The rotor of a 60,000 rpm spindle motor has a brittle ring magnet of samarium-cobalt, which would burst without support. Design the sleeve that holds it together.

Zero is the magnet's front end, against a shaft shoulder 21.96 mm across. The magnet is 14.5 mm inside, 18.6 mm outside and 46 mm long, with edges chamfered by 0.4 mm, and stands up to 350 °C. Behind it the shaft is 14.48 mm across up to 51 mm, then 13.96 mm. The sleeve goes on from that end, over a finished bearing journal that it must not touch.

The stator round it has a bore of 22.5 mm. The complete rotor is also pushed through a bearing bush of 22 mm bore. The next bush begins at 58 mm.

The motor's field must pass through the sleeve. The rotor is balanced in two planes; the rear one has to be on this part, where metal can be taken off without reaching the magnet. 150 a year.

At 60,000 rpm the magnet's rim runs at 58 m/s, and its own tension is about 8400 x 58² = 28 MPa. The sleeve has to squeeze it by more than that, so that the magnet never feels tension.

Titanium grade 5 is strong, and not magnetic, so the field passes. The sleeve is turned, and its bore ground 0.025 mm under the magnet's measured size. The squeeze is estimated at 75 MPa, still to be tested. The sleeve's own stress from the grip is at most 0.025 / 18.6 x 114,000 = 153 MPa.

At 280 °C the bore grows by 18.6 x 9e-6 x 260 = 0.044 mm, so the sleeve drops on with about 0.02 mm of play. A short taper at its mouth leads it in.

The outside is 21.5 mm, 0.25 mm clear of the bush all round. At the rear a lip 4 mm thick takes the balancing cuts. The sleeve is as deep as the magnet is long, and hot it is 46 x 9e-6 x 260 = 0.11 mm deeper. So its mouth stops against the shaft's shoulder, and the lip may stay that far off the magnet; the grip alone holds the sleeve in place. Its 15 mm eye passes the journal by 0.5 mm.

CAD program (FreeCAD, mm):

```python
"""Rotor sleeve. At 280 C it drops over the magnet with 0.02 of play; cold, it squeezes it by 75 MPa, against 28 MPa of tension at 60000 rpm.
It passes through the stator and the bearing bush of 22, so the rotor is balanced whole, on the rim of a disc further forward on the shaft and on this lip, and goes in as one."""

import FreeCAD as App
import Part
from FreeCAD import Vector


def turned(profile):
    """A profile of (radius, place along the axis), revolved about the piece's y."""
    points = [Vector(r, y, 0) for r, y in profile]
    face = Part.Face(Part.makePolygon(points + points[:1]))
    return face.revolve(Vector(0, 0, 0), Vector(0, 1, 0), 360)


STATOR_Y = (128, 174)
MAGNET_D = (14.5, 18.6, 21.5)
SLEEVE_GRIP = 0.025
SLEEVE_LIP = 4

length, seat, outside, eye = STATOR_Y[1] - STATOR_Y[0], (MAGNET_D[1] - SLEEVE_GRIP) / 2, MAGNET_D[2] / 2, MAGNET_D[0] / 2 + 0.25
sleeve = turned([(seat, 1), (seat + 0.3, 0), (outside, 0), (outside, length + SLEEVE_LIP - 1), (outside - 0.4, length + SLEEVE_LIP), (eye, length + SLEEVE_LIP), (eye, length), (seat, length)])

result = sleeve
Part.show(result)
```
